- Inside a hydraulic roof prop, this leads oil from the fixed base up through the moving piston into the hollow rod.
- Datum: the floor of its seat in the base, a bore 16 across and 20 deep.
- The piston slides along it. The piston's 16 mm bore, 24 long, covers 20 to 44 with the prop drawn in and 780 to 804 with it right out. An O-ring in that bore seals on the pipe and must slip over its end undamaged at assembly.
- Inside the drawn-in rod, the space ends at 933.
- Pressure: 80 bar, inside or outside. Flow: 3.6 L/min.
- Fixed and sealed at its foot for good.
- 160 a year.

The pipe is both an oil way and a sealing surface along its whole length. I take drawn hydraulic tube of S355, face it, taper its tip, and grind it centreless to 15.9. That leaves 0.1 of play in the piston's bore. The foot is brazed into its seat.

The length is 813. The last 5 are tapered, so the full diameter ends at 808, which is 4 beyond the piston's bore when the prop is right out. The O-ring thus never reaches the taper in service. With the prop drawn in, 120 remain above the tip.

The taper takes 1.8 off the radius over 5, about 20°, so that the O-ring rides up without being cut.

A bore of 10 passes 3.6 L/min at under 0.8 m/s. The wall of 2.95 sees about 26 MPa from 80 bar outside.

The part in build123d (millimetres):

```python
"""Stand pipe."""

from build123d import *

LEAD_IN = (1.8, 5)
PIPE_D = 16
PIPE_BORE = 10
PIPE_L = 813
PIPE_PLAY = 0.1


def outline(points, plane=Plane.XY):
    """A polygon; a third number at a corner is its radius."""
    with BuildSketch() as sketch:
        Polygon(*(p[:2] for p in points), align=None)
        for p in points:
            if len(p) > 2:
                fillet(sketch.vertices().sort_by_distance((*p[:2], 0))[0], p[2])
    return plane * sketch.sketch


def half_section(points):
    """(r, z) points of a turned piece; a third number at a corner is its chamfer."""
    path = []
    for before, p, after in zip([points[-1], *points], points, [*points[1:], points[0]]):
        here = Vector(p[:2])
        path += [tuple(here + (Vector(q[:2]) - here).normalized() * p[2])[:2] for q in (before, after)] if len(p) > 2 else [p]
    return outline(path, Plane.XZ)


def make_turned(points):
    with BuildPart() as piece:
        revolve(half_section(points), Axis.Z)
    return piece.part


length = PIPE_L

r, bore = (PIPE_D - PIPE_PLAY) / 2, PIPE_BORE / 2

result = make_turned([(bore, 0), (r, 0), (r, length - LEAD_IN[1]), (r - LEAD_IN[0], length), (bore, length)])
```
